Design a swinging barrier that keeps 25 frames in an open rack. Datum: its upright hinge axis, and the rack's base.

- Below: a downward-facing step 3 mm up, with a 2.7 mm hole up to 10.2 mm, countersunk to 7 mm. Detent grooves in the step are 0.2 mm deep (parked) and 0.4 mm (shut).
- Above: a post with its shoulder 140.5 mm up, then a 1.8 mm spigot, 1.5 mm long. A 2.8 mm head is formed after fitting.
- Parked, the upright part lies in a groove 7 mm wide and 2.8 mm deep, centred 24.5 mm behind the axis. It must not pass the rack's outer face, 5 mm outboard.
- Other racks stack at 0 and 142.9 mm.

Frames press the upright with 30 N, spread over its height, towards the axis. It must hold itself in both detents and leave them at a finger force of 2 to 10 N. Washed in water; 2,000 a year.

The barrier has to be its own spring, so I bend it from 2.5 mm hard-drawn 301 wire. Arms 25 mm long put the leg in the parking groove, flush with the outer face.

The wire's lower arm runs 1.95 mm up, which seats it in the parked detent and leaves 0.7 mm to the base. Its turned-up tip ends 0.55 mm short of the hole's bottom. The upper end is flattened to 4.9 × 1 mm, about the wire's own area, and pierced 2 mm. It turns on the spigot with 0.5 mm of room to rock.

The shape drawn is the fitted one. The wire is bent further when free, so the eye presses on the shoulder and the lower arm into the detents. The finger force is to be tested.

As a simple beam the leg sees 30 × 139 / 8 / 1.53 = 340 MPa before that preload, low for this wire. All bends have a 3.75 mm centreline radius.

The part in FreeCAD (millimetres):

```python
"""Gate. Bent further than it sits: its eye presses on the post's shoulder, its lower arm into the detents."""

import FreeCAD as App
import Part
from FreeCAD import Vector

WIRE_D, GATE_ARM = 2.5, 25
GATE_R = 1.5 * WIRE_D  # the tightest bend in hard-drawn wire
GATE_TOP = 141
EYE_LENGTH, EYE_W, EYE_T, EYE_BLEND, EYE_END = 13.5, 4.9, 1, 3, 3  # the flattened upper end
LOW_STEP = 3
GATE_TIP = 7.7
PARK_DETENT = 0.2
GATE_LOW = LOW_STEP + PARK_DETENT - WIRE_D / 2
EYE_D = 2

neck = EYE_LENGTH - EYE_END + EYE_BLEND
round_end = App.Placement(Vector(0, neck, GATE_TOP), App.Rotation(Vector(1, 0, 0), 90))

# centre line of the wire, with its square corners rounded
points = [Vector(0, neck, GATE_TOP), Vector(0, GATE_ARM, GATE_TOP), Vector(0, GATE_ARM, GATE_LOW),
          Vector(0, 0, GATE_LOW), Vector(0, 0, GATE_LOW + GATE_TIP)]
edges = []
start = points[0]
for before, corner, after in zip(points, points[1:], points[2:]):
    bend_start = corner + (before - corner).normalize() * GATE_R
    bend_end = corner + (after - corner).normalize() * GATE_R
    centre = bend_start + bend_end - corner
    middle = centre + (corner - centre).normalize() * GATE_R
    edges.append(Part.LineSegment(start, bend_start).toShape())
    edges.append(Part.Arc(bend_start, middle, bend_end).toShape())
    start = bend_end
edges.append(Part.LineSegment(start, points[-1]).toShape())
path = Part.Wire(edges)

wire = Part.Wire([Part.makeCircle(WIRE_D / 2)])
wire.Placement = round_end
gate = path.makePipeShell([wire], True, False)

flat = Part.makePolygon([
    Vector(-EYE_W / 2, -EYE_T / 2, EYE_BLEND),
    Vector(EYE_W / 2, -EYE_T / 2, EYE_BLEND),
    Vector(EYE_W / 2, EYE_T / 2, EYE_BLEND),
    Vector(-EYE_W / 2, EYE_T / 2, EYE_BLEND),
    Vector(-EYE_W / 2, -EYE_T / 2, EYE_BLEND),
])
flat.Placement = round_end
eye = Part.makeBox(EYE_W, EYE_LENGTH, EYE_T, Vector(-EYE_W / 2, -EYE_END, GATE_TOP - EYE_T / 2))
blend = Part.makeLoft([wire, flat], True, False)
gate = gate.multiFuse([eye, blend])

hole = Part.makeCylinder(EYE_D / 2, EYE_T, Vector(0, 0, GATE_TOP - EYE_T / 2))
gate = gate.cut(hole).removeSplitter()

result = gate
Part.show(result)
```
